This part closes a slotted plastic wiring duct in a control cabinet. It is opened whenever a wire is traced or added, and must go on and come off by hand.

- The duct is 478 mm long and 40 mm wide. Cover its full length; an overhang of up to 15 mm in all does no harm.
- Its walls end in springy fingers. Widths are from the duct's middle, depths from the fingers' tips: 18.0 mm at the tip, widening to a bead of 18.7 mm at depths 1.5 to 3.0, then a neck of 18.2 mm down to depth 6.5. From there the wall slopes out to its full 20 mm.
- Another duct's lid begins 0.5 mm beside the duct's wall.
- The wires inside carry up to 400 V and are insulated.
- Air in the cabinet is warmer than the room's 40 °C.
- Two per cabinet, 1,200 a year.

A lid with the same section all along is a natural extrusion. PVC insulates and is springy enough to snap. Each lid is sawn to 490 mm, 12 mm longer than the duct.

The section is a shallow channel, 40 mm wide outside, so it lies flush with the duct's walls and keeps the 0.5 mm to the lid beside it. Its top is 1.5 mm thick and rests on the fingers' tips.

Each skirt has an inward hook 18.25 mm from the middle. The bead is at 18.7 mm, so the hook grips 0.45 mm behind it on either side. That is little enough for the fingers to yield to a hand. The hook's upper face lies 3.1 mm below the tips, 0.1 mm under the bead, so the lid hardly rattles.

The skirt's mouth opens to 19 mm, wider than the bead, and slopes in over 2 mm. The lid therefore finds its place and is simply pressed home. The skirts end 6 mm below the tips, 0.5 mm before the duct's wall begins to widen. The outer edges are bevelled 0.6 mm.

CAD program (build123d, mm):

```python
"""Cross lid. It runs along x; z = 0 is its outer face, and the fingers' tips are at z = -1.5."""

from build123d import *

DUCT_WIDE = 40
CROSS_LID = 490


def outline(points):
    """A polygon; a corner given as (x, y, radius) is rounded."""
    with BuildSketch(mode=Mode.PRIVATE) as sketch:
        with BuildLine():
            Polyline(*[p[:2] for p in points], close=True)
        make_face()
        for x, y, radius in (p for p in points if len(p) == 3):
            fillet(sketch.vertices().sort_by_distance((x, y, 0))[0], radius)
    return sketch.sketch


def both_sides(half):
    """The points of a profile's right half, followed by their mirror images."""
    return half + [(-p[0], *p[1:]) for p in reversed(half)]


def pad(sketch, start, end, on=Plane.XY, taper=0, mode=Mode.ADD):
    """Extrudes a sketch on a plane, from one height over it to another; taper narrows it on the way."""
    way = on.z_dir if end > start else -on.z_dir
    faces = [on.offset(start) * face for face in sketch.faces()]
    extrude([f if f.normal_at().dot(way) > 0 else -f for f in faces], abs(end - start), taper=taper, mode=mode)


def lid_section(width):
    w = width / 2
    return both_sides([(w - 0.6, 0), (w, -0.6), (w, -7.5), (w - 1, -7.5), (w - 1.75, -5.5), (w - 1.75, -4.6), (w - 1.25, -4.6), (w - 1.25, -1.5)])


length = CROSS_LID
width = DUCT_WIDE

with BuildPart() as cover:
    pad(outline(lid_section(width)), -length / 2, length / 2, Plane.YZ)

result = cover.part
```
